One side of a bed actuator's gear housing is open and needs a cover that staff can wipe and that shows no screws. Taking x forward from the rear pin, y sideways from the rod's axis and z up, its rim meets a foam seal at y = -21, over x 17.5 to 99 and z -47.5 to 54.5, with corner radii of 13 mm at the rear and 4 mm at the front. The housing has four lugs with faces at y = -15 and 3.4 mm holes at (x, z) = (26.5, 42), (91, 47), (26.5, -35) and (91, -40), through which 2.9 x 9.5 tapping screws come from inside, and a greased wheel of 58 mm diameter turns about the rod's axis between x = 54 and 66; above it a fixed boss at x = 60 reaches out to y = -26, up to z = 41. IP54, knocks in daily use, 20,000 a year.

The wheel reaches y = -29, 8 mm beyond the rim, but only near the middle height. A barrel shape covers it without a deep box: 106 mm in radius and 36.5 mm from the axis at its highest, it falls almost to the rim at top and bottom. With a 2.5 mm wall, about 5 mm stays free over the wheel and almost 1 mm over the boss.

It is moulded in PC-ABS, which stands knocks, and parts at its rim with 2° of draft on the sides. The surface also falls away by 1.5° to front and rear of x = 60, and a fine groove 0.35 mm deep marks that crease.

Four bosses stand on the housing's lugs and set the rim's height, and so the seal's squeeze. Their 2.4 mm pilot holes are blind, so the tapping screws from inside neither show nor let water in.

The model, in build123d:

```python
"""Gear cover."""

import functools
import math
from build123d import *

HALF = 20
TOP = 57
BOTTOM = -50
MIDDLE = (TOP + BOTTOM) / 2
DRAFT = 1
LUGS = [(26.5, 42), (91, 47), (26.5, -35), (91, -40)]
LUG_FACE = -15
GEAR_X = 60
RIM_Y = HALF + 1
COVER = (17.5, 99, -47.5, 54.5)  # x0, x1, z0, z1 at the rim
COVER_REAR_R, COVER_FRONT_R = 13, 4
BARREL_Y, BARREL_R, GEAR_WALL, CROWN = -36.5, 106, 2.5, 1.5  # the gear cover's barrel, which falls away by CROWN degrees to front and rear of GEAR_X


def lean(length, angle=DRAFT):
    return abs(length) * math.tan(math.radians(angle))


def across(y):
    """The plane of x and z at y."""
    return Plane(origin=(0, y, 0), x_dir=(1, 0, 0), z_dir=(0, -1, 0))


def peg(at, way, d, length, draft=0.0):
    """A round boss or hole that starts d wide and narrows by its draft."""
    base, change = Plane(origin=at, z_dir=way), lean(length, draft)
    return Solid.make_cone(d / 2, d / 2 - change, length, base) if draft else Solid.make_cylinder(d / 2, length, base)


def outline(x0, x1, z0, z1, rear_r, front_r, y, inset=0.0):
    with BuildSketch(across(y)) as shape:
        with Locations(((x0 + x1) / 2, (z0 + z1) / 2)):
            Rectangle(x1 - x0 - 2 * inset, z1 - z0 - 2 * inset)
        fillet(shape.vertices().group_by(Axis.X)[0], rear_r - inset)
        fillet(shape.vertices().group_by(Axis.X)[-1], front_r - inset)
    return shape.sketch


def drawn(x0, x1, z0, z1, rear_r, front_r, y0, y1, draft=DRAFT):
    """A block with round corners from y0 to y1, which narrows by its draft."""
    with BuildPart() as block:
        loft([outline(x0, x1, z0, z1, rear_r, front_r, y0), outline(x0, x1, z0, z1, rear_r, front_r, y1, lean(y1 - y0, draft))], ruled=True)
    return block.part


def turned(points):
    """An outline of (radius, z) revolved about z."""
    with BuildPart() as body:
        with BuildSketch(Plane.XZ):
            with BuildLine():
                Polyline(*points, close=True)
            make_face()
        revolve(axis=Axis.Z)
    return body.part


@functools.cache
def gear_cover_body(inset, past=0):
    """The gear cover's skin, or the room that lies inset inside it."""
    radius, x0, x1, z0, z1 = BARREL_R - inset, *COVER
    profile = [(0, 0), (radius - lean(GEAR_X, CROWN), 0), (radius, GEAR_X), (radius - lean(GEAR_X, CROWN), 2 * GEAR_X), (0, 2 * GEAR_X)]
    with BuildPart() as body:
        add(drawn(x0 + inset, x1 - inset, z0 + inset, z1 - inset, COVER_REAR_R - inset, COVER_FRONT_R - inset, past - RIM_Y, BARREL_Y - 1, 2))
        add(Pos(0, BARREL_Y + BARREL_R, MIDDLE) * Rot(0, 90, 0) * turned(profile), mode=Mode.INTERSECT)
        fillet([e for e in body.edges() if e.bounding_box().max.Y < -RIM_Y - 0.5 and abs(e.center().X - GEAR_X) > 0.1], 0.7 if inset else 1)
    return body.part


with BuildPart() as bosses:
    add([peg((x, LUG_FACE, z), (0, -1, 0), 5.8, 20, -DRAFT) for x, z in LUGS])
    add(gear_cover_body(GEAR_WALL / 2, 8), mode=Mode.INTERSECT)
with BuildPart() as holes:
    add([peg((x, LUG_FACE, z), (0, -1, 0), 2.4, 14, 0.5) for x, z in LUGS])
    add(gear_cover_body(GEAR_WALL - 0.3, 8), mode=Mode.INTERSECT)
with BuildPart() as cover:
    add(gear_cover_body(0))
    add(gear_cover_body(GEAR_WALL, 1), mode=Mode.SUBTRACT)
    add(bosses.part)
    add(holes.part, mode=Mode.SUBTRACT)
    line = turned([(BARREL_R - 0.35, GEAR_X), (BARREL_R + 0.35, GEAR_X - 0.8), (BARREL_R + 0.35, GEAR_X + 0.8)])
    add(Pos(0, BARREL_Y + BARREL_R, MIDDLE) * Rot(0, 90, 0) * line, mode=Mode.SUBTRACT)  # the line down its crease

result = cover.part
```
